Five hydraulic hoses cross a truck's battery bay and pass a laser-cut window in the steel wall at each end. Design the piece that keeps them off the edges and closes the window around them; both windows are alike, so 400 a year.

The window is 108 mm wide and 50 mm high with 8 mm corners. From its centre, all on the mid-height, the hoses sit at -41, -20, +1, +22 and +43 mm. The first three are 14 mm thick, the last two 10 mm. The hoses are already laid and connected when this goes on. It will be glued to the wall's flat face. Expect oil film, vibration and some battery gas.

Oil and vibration call for a soft, oil-resistant sheet, so this is 6 mm NBR cut on a steel-rule die. A flat shape needs no mould.

The outline is 124 x 66 mm: 8 mm larger than the window on every side, which gives the glue a continuous land. Its corners grow to 16 mm to keep that land even. The holes are 14.5 and 10.5 mm, half a millimetre over the hoses, so the rubber locates them without squeezing. At 21 mm pitch, 6.5 mm of rubber remains between the large holes.

The hoses are in place first, so the piece can't be threaded over their ends. A knife slit from the edge to each hole lets it be opened and laid round them, and the glue then holds the slits shut.

The part in build123d (millimetres):

```python
"""Hose grommet. A knife slits it to each hole, so that it goes over the laid hoses; the slits are not drawn.
It is drawn from the truck's datum: the window's centre is at x = 134, y = 1030, and the glued face at z = 0."""

import math
from build123d import *

HOSE_D = 14
LINE_D = 10
HOSE_Z = 1030
HOSE_WINDOW, HOSE_YS, GROMMET_T = (80, 188, HOSE_Z - 25, HOSE_Z + 25, 8), [93 + 21 * k for k in range(5)], 6
CUT = Mode.SUBTRACT


def shifted(points, inset, closed=False):
    """The corners (u, v[, radius]) of a line that runs inset to the right of the given one."""
    out, last = [], len(points) - 1
    for k, p in enumerate(points):
        here = Vector(p[:2])
        ways = [(here - Vector(points[k - 1][:2])).normalized()] if closed or k else []
        ways += [(Vector(points[k - last][:2]) - here).normalized()] if closed or k < last else []
        a, b = ways[0], ways[-1]
        q = here + Vector(a.Y + b.Y, -a.X - b.X) * (inset / (1 + a.dot(b)))
        out.append((q.X, q.Y, *(r + inset * math.copysign(1, a.cross(b).Z) for r in p[2:])))
    return out


def course(points, closed=False):
    """A wire through the corners (u, v[, radius]), with an arc at each one that has a radius."""
    edges, first, last = [], None, None
    for k, p in enumerate(points):
        start = end = here = Vector(p[:2])
        if len(p) > 2:
            a, b = ((Vector(q[:2]) - here).normalized() for q in (points[k - 1], points[(k + 1) % len(points)]))
            reach = p[2] / math.tan(math.radians(a.get_angle(b)) / 2)
            start, end = here + a * reach, here + b * reach
        if k and (start - last).length > 1e-6:
            edges.append(Edge.make_line(last, start))
        if len(p) > 2:
            edges.append(Edge.make_tangent_arc(start, -a, end))
        first, last = first if k else start, end
    if closed and (first - last).length > 1e-6:
        edges.append(Edge.make_line(last, first))
    return Wire(edges)


def area(points):
    clockwise = sum(p[0] * q[1] - p[1] * q[0] for p, q in zip(points, points[1:] + points[:1])) < 0
    return Face(course(points[::-1] if clockwise else points, True))


def outline(points, mode=Mode.ADD):
    add(area(points), mode=mode)


def box(u0, u1, v0, v1, radius=0):
    """Corners of a rectangle, clockwise."""
    return [(u, v, radius)[: 3 if radius else 2] for u, v in ((u0, v0), (u0, v1), (u1, v1), (u1, v0))]


def holes(d, points, mode=CUT):
    with Locations(*points):
        Circle(d / 2, mode=mode)


with BuildPart() as p:
    with BuildSketch():
        outline(shifted(box(*HOSE_WINDOW), -8, True))
        for y, d in zip(HOSE_YS, (HOSE_D, HOSE_D, HOSE_D, LINE_D, LINE_D)):
            holes(d + 0.5, [(y, HOSE_Z)])
    extrude(amount=GROMMET_T)

result = p.part
```
